Upper chassis plate of a delivery robot: body above, suspension below. Datum midway between the drive wheels; x right, y back, mm.
- Body posts: M8 at (±140,±168).
- Castor springs, 24 wide, push up at (±140,±190), each round a rubber stop with an M4 stud; up to 400 N at one.
- Suspension rods: M6 at (±140,±48). Webs: M4 nuts below at (±112; 0,±165).
- Lidar on top: M3, 43 square about (0,−197), plug underneath.
- Camera brackets below: M3 at (±72.7,−209), (±43.9,−217.3).
- Top cover: M4 at (±160,±70).
- Cover brackets below, M4 pairs 16 apart: (±142,239) along x; (±188,±130), (±176,−222) along y.
- Electronics below, within x ±90, must be reachable from above.
- The front cover comes back to y −230 at x ±126. Elsewhere: 412 x 516, corners R48; but the covers' ribs reach in to x ±202.5 at the sides and y 251.5 at the back, where the plate's edges take a push on the covers, and the light boards' tips stand at (±180,−245).
- 600 yearly; spills possible.

The heavy loads meet at the corners, where each castor spring pushes up only 22 mm from a body post. Even 400 N there makes just 400 × 22 = 8.8 N m. Carried by only 60 mm of width, that is 55 MPa in a 4 mm plate, so flat steel without ribs will do. It is laser-cut, tapped and powder-coated with the threads masked.

The same 4 mm takes the M3 and M4 threads for brackets, cameras, cover and rubber stops, so none of these needs a nut.

In the middle I cut a hatch of 168 × 362 mm with 12 mm corners, through which the electronics are reached. A 30 mm hole under the lidar lets its plug through.

The front edge steps back to y −226 between x ±145, clear of the front cover, and runs forward to −239 on both sides to carry the foremost brackets.

CAD program (FreeCAD, mm):

```python
"""Top plate, drawn at its height: z counts from the floor. The castors' springs bear under it, beside the posts."""

import FreeCAD as App
import Part
from FreeCAD import Vector

SIDES = (-1, 1)
CLEAR = {3: 3.4, 4: 4.5, 5: 5.5, 6: 6.6, 8: 9, 10: 10.5}  # clearance holes, by thread
PANEL_X = 202
TAB_X = 190
TAB_Y = -222
SIDE_SCREW_Y = 130  # the side panels are screwed on from outside
LID_SCREWS = [(sx * 160, sy * 70) for sx in SIDES for sy in SIDES]
WINDOW_AT = (70, -254, 179)
WINDOW_YAW = 16
COVER_X = 142
COVER_Y = 253
COVER_FOOT = (8, 14)
BASE_T = 4
TOP_Z = 192
PLATE_X, PLATE_REAR, PLATE_R = 202, 251, 45
TOP_FRONT = -239
TOP_NOTCH = (145, -226)
TOP_HATCH, TOP_HATCH_Y, TOP_HATCH_R = (168, 362), 14, 12  # over the electronics; its rubber trim is a dam against spills
WEB_HEAD_SCREWS = [(112, y) for y in (-165, 0, 165)]
TOP_WINDOW, TOP_WINDOW_X = (34, 100), 173
POSTS = [(sx * 140, sy * 168) for sx in SIDES for sy in SIDES]
LIDAR_Y = -197
LIDAR_PITCH = 43
CAMERA_BACK = 27.5
CAMERA_PITCH = 30
CAMERA_Z = 180  # it looks level, and sees the floor from 0.28 m on
SLIDE_X = 140
ROD_Y = 48
ROD_M = 6
CASTOR_Y = 190
CASTORS = [(sx * SLIDE_X, sy * CASTOR_Y) for sy in SIDES for sx in SIDES]  # front ones first


def corners(width, length, at=(0, 0)):
    return [(at[0] + sx * width / 2, at[1] + sy * length / 2) for sx in SIDES for sy in SIDES]


def upright_edges(shape):
    return [e for e in shape.Edges if e.BoundBox.ZLength > BASE_T / 2]


def rounded_opening(width, length, radius, at):
    """A cutter through the plate, centred on a point."""
    box = Part.makeBox(width, length, BASE_T + 2, Vector(at[0] - width / 2, at[1] - length / 2, TOP_Z - 1))
    return box.makeFillet(radius, upright_edges(box))


def mirrored(half):
    """A closed outline from its right half."""
    return [*half, *((-x, y) for x, y in reversed(half))]


def both_sides(places):
    return [(s * x, y) for s in SIDES for x, y in places]


def placed(x, y, z=0, yaw=0):
    return App.Placement(Vector(x, y, z), App.Rotation(Vector(0, 0, 1), yaw))


def cover_feet(heels):
    feet = [heel.multVec(Vector(s * COVER_FOOT[0], -COVER_FOOT[1], 0)) for heel in heels for s in SIDES]
    return [(foot.x, foot.y) for foot in feet]


REAR_HEELS = [placed(s * COVER_X, COVER_Y) for s in SIDES]
SIDE_HEELS = [placed(sx * PANEL_X, sy * SIDE_SCREW_Y, yaw=-90 * sx) for sx in SIDES for sy in SIDES]
TAB_HEELS = [placed(s * TAB_X, TAB_Y, yaw=-90 * s) for s in SIDES]
UPPER_HEELS = REAR_HEELS + SIDE_HEELS + TAB_HEELS
RODS = both_sides([(SLIDE_X, s * ROD_Y) for s in SIDES])
LIDAR_SCREWS = corners(LIDAR_PITCH, LIDAR_PITCH, (0, LIDAR_Y))


def camera_place(side):
    """Middle of a camera's back, with y pointing away from it."""
    return placed(side * WINDOW_AT[0], WINDOW_AT[1], CAMERA_Z, side * WINDOW_YAW) * placed(0, CAMERA_BACK)


CAMERA_FLANGE_SCREWS = [(s * CAMERA_PITCH / 2, 15) for s in SIDES]
CAMERA_HANGERS = [tuple(camera_place(side).multVec(Vector(x, y, 0)))[:2] for side in SIDES for x, y in CAMERA_FLANGE_SCREWS]

notch_x, notch_y = TOP_NOTCH
half = [(notch_x, notch_y), (notch_x, TOP_FRONT), (PLATE_X - 16, TOP_FRONT), (PLATE_X, TOP_FRONT + 24), (PLATE_X, PLATE_REAR)]
clear = ((both_sides(WEB_HEAD_SCREWS), CLEAR[4]), (POSTS, CLEAR[8]), (RODS, CLEAR[ROD_M]), (LIDAR_SCREWS, CLEAR[3]), ([(0, LIDAR_Y)], 30))
tapped = ((cover_feet(UPPER_HEELS) + LID_SCREWS + CASTORS, 4), (CAMERA_HANGERS, 3))

points = [Vector(x, y, TOP_Z) for x, y in mirrored(half)]
plate = Part.Face(Part.makePolygon(points + points[:1])).extrude(Vector(0, 0, BASE_T))
plate = plate.makeFillet(PLATE_R, [e for e in upright_edges(plate) if e.CenterOfMass.y > 0])
plate = plate.makeFillet(3, [e for e in upright_edges(plate) if e.CenterOfMass.y < 0])

openings = [rounded_opening(*TOP_HATCH, TOP_HATCH_R, (0, TOP_HATCH_Y))]
openings += [rounded_opening(*TOP_WINDOW, 12, place) for place in both_sides([(TOP_WINDOW_X, 0)])]
for places, d in clear + tapped:
    openings += [Part.makeCylinder(d / 2, BASE_T + 2, Vector(x, y, TOP_Z - 1)) for x, y in places]

result = plate.cut(openings)
Part.show(result)
```
